A motor moves a robot's tray by a rack; design the gear between them. 60 a year.

Zero is the motor's mounting face, with its shaft pointing up. The shaft is 8 mm with a flat that leaves 7 mm, and it ends at 20 mm. The flat runs from 5 mm to that end. A floor plate covers the first 5 mm. The tray passes above at 21 mm. The rack hangs under the tray from 11 to 21 mm, module 1, 20° pressure angle, with its pitch line 10 mm from the shaft's axis. The motor can be shifted slightly to set the mesh.

The motor gives 0.6 N·m. Its brake can hold 190 N at the rack when someone pulls the tray. The gear must not slip or creep along the shaft, and must come off for service. Drinks may be spilled nearby.

With the pitch line 10 mm away and module 1, the gear has 20 teeth and a tip diameter of 22 mm.

Only 16 mm lies between floor and tray. The gear is 14 mm long and keeps 1 mm to each. The teeth take the upper 7 mm, inside the rack's height, and a 16 mm hub takes the lower 7 mm.

The bore is broached to the shaft's D, so the flat carries the torque. An M3 set screw in the hub bears on that flat and only stops the gear from creeping. It is 5 mm long and ends flush with the hub.

The worst load is the 190 N pull. By the Lewis formula a tooth sees 190 / (7 × 1 × 0.32) = 85 MPa. C45 steel is ample. The hobbed teeth are cut 0.08 mm thin for backlash. The finished gear is blackened.

CAD program (build123d, mm):

```python
"""Tray pinion, drawn upside down: z = 0 is its toothed end, level with the shaft's end 20 mm above the motor's face, and z runs down toward the motor."""

import math
from build123d import *

LEAD_IN = 0.5
SIDES = (1, -1)


def moved(spots, at=(0, 0), angle=0):
    c, s = math.cos(math.radians(angle)), math.sin(math.radians(angle))
    return [(at[0] + x * c - y * s, at[1] + x * s + y * c) for x, y in spots]


TOP_Z = 1000
BACKLASH = 0.08
SHAFT_D = 8
SHAFT_FLAT = 7
SHAFT_PLAY = 0.06
RACK_MODULE, TRAY_TEETH, TRAY_PINION_W, TRAY_PINION_HUB = 1, 20, 7, (16, 7)


def pinion_out(module, teeth, width, hub):
    tip = module * (teeth + 2) / 2
    return [(tip, 0, 0.3), (tip, width, 0.3), (hub[0] / 2, width), (hub[0] / 2, width + hub[1], LEAD_IN)]


SHAFT_MOUTH = SHAFT_D + 2 * LEAD_IN
ON_TOP = (Align.CENTER, Align.CENTER, Align.MIN)
UNDER = (Align.CENTER, Align.CENTER, Align.MAX)


def polygon(points, plane=Plane.XY):
    """A closed outline; a third number rounds that corner."""
    with BuildSketch(plane) as sketch:
        with BuildLine():
            Polyline(*[p[:2] for p in points], close=True)
        make_face()
        for p in (p for p in points if len(p) > 2 and p[2]):
            fillet(sketch.vertices().sort_by_distance((*p[:2], 0))[0], p[2])
    return sketch.sketch


def flatted(d, low, high, turn=0):
    """A circle, cut off by flats where x is low and high."""
    with BuildSketch() as sketch:
        Circle(d / 2)
        with Locations(*moved([((low + high) / 2, 0)], angle=turn)):
            Rectangle(high - low, 2 * d, rotation=turn, mode=Mode.INTERSECT)
    return sketch.sketch


def teeth(module, count, z):
    """Involute teeth of 20 degrees, one centred on +x."""
    pitch, pressure = module * count / 2, math.radians(20)
    base, tip, root = pitch * math.cos(pressure), pitch + module, pitch - 1.25 * module
    involute = lambda a: math.tan(a) - a
    spread = lambda r: (math.pi * module / 2 - BACKLASH) / (2 * pitch) + involute(pressure) - involute(math.acos(min(base / r, 1)))
    polar = lambda r, a: (r * math.cos(a), r * math.sin(a))
    start, step = max(base, root), 2 * math.pi / count
    with BuildSketch(Plane.XY.offset(z)) as sketch:
        with BuildLine():
            for a in (k * step for k in range(count)):
                for s in SIDES:
                    ThreePointArc(*[polar(r, a + s * spread(r)) for r in (start, pitch, tip)])
                    if start > root:
                        Line(polar(root, a + s * spread(root)), polar(start, a + s * spread(start)))
                ThreePointArc(*[polar(tip, a + s * spread(tip)) for s in (-1, 0, 1)])
                ThreePointArc(polar(root, a + spread(root)), polar(root, a + step / 2), polar(root, a + step - spread(root)))
        make_face()
    return sketch.sketch


def broken(points):
    """An outline of (r, z); a third number chamfers that corner."""
    out = []
    for k, p in enumerate(points):
        others = (points[k - 1], points[(k + 1) % len(points)])
        out += [tuple(p[i] + (q[i] - p[i]) * p[2] / math.dist(p[:2], q[:2]) for i in (0, 1)) for q in others] if len(p) > 2 else [p]
    return out


def lathe_section(outside, inside=None):
    """Both lists rise in z; a bore that starts above the piece's foot is blind."""
    low, high = outside[0][1], outside[-1][1]
    if not inside:
        return broken([(0, low), *outside, (0, high)])
    return broken([*outside, *inside[::-1], *([(0, inside[0][1]), (0, low)] if inside[0][1] > low else [])])


def turned(outside, inside=None):
    revolve(polygon(lathe_section(outside, inside), Plane.XZ), Axis.Z)


def rod(d, low, high, spots=((0, 0),), mode=Mode.ADD, plane=Plane.XY):
    with Locations(*[plane * Pos(x, y, low) for x, y in spots]):
        Cylinder(d / 2, high - low, align=ON_TOP, mode=mode)


def bore(d, low, high, spots=((0, 0),), plane=Plane.XY):
    rod(d, low, high, spots, Mode.SUBTRACT, plane)


def mouth(d, places):
    """The lead-in that a spot drill leaves."""
    with Locations(*places):
        Cone(0, d / 2, d / 2, align=UNDER, mode=Mode.SUBTRACT)


def cut_through(sketch):
    extrude(sketch, 2 * TOP_Z, both=True, mode=Mode.SUBTRACT)


def keep(sketch):
    extrude(sketch, 2 * TOP_Z, both=True, mode=Mode.INTERSECT)


def up(spots, z, plane=Plane.XY):
    """Places on a face that looks up."""
    return [plane * Pos(x, y, z) for x, y in spots]


def down(spots, z, plane=Plane.XY):
    """Places on a face that looks down."""
    return [plane * Pos(x, y, z) * Rot(180, 0, 0) for x, y in spots]


def shaft_section():
    return flatted(SHAFT_D + SHAFT_PLAY, -SHAFT_D, SHAFT_FLAT - (SHAFT_D - SHAFT_PLAY) / 2)


def shaft_hole(low, high):
    cut_through(shaft_section())
    mouth(SHAFT_MOUTH, down([(0, 0)], low) + up([(0, 0)], high))


def pinion(module, count, width, hub, thread, set_z):
    turned(pinion_out(module, count, width, hub))
    keep(teeth(module, count, 0))
    shaft_hole(0, width + hub[1])
    bore(thread, 0, hub[0], [(0, set_z)], Plane.YZ)


TRAY_SET_Z = TRAY_PINION_W + 3.5

with BuildPart() as part:
    pinion(RACK_MODULE, TRAY_TEETH, TRAY_PINION_W, TRAY_PINION_HUB, 3, TRAY_SET_Z)

result = part.part
```
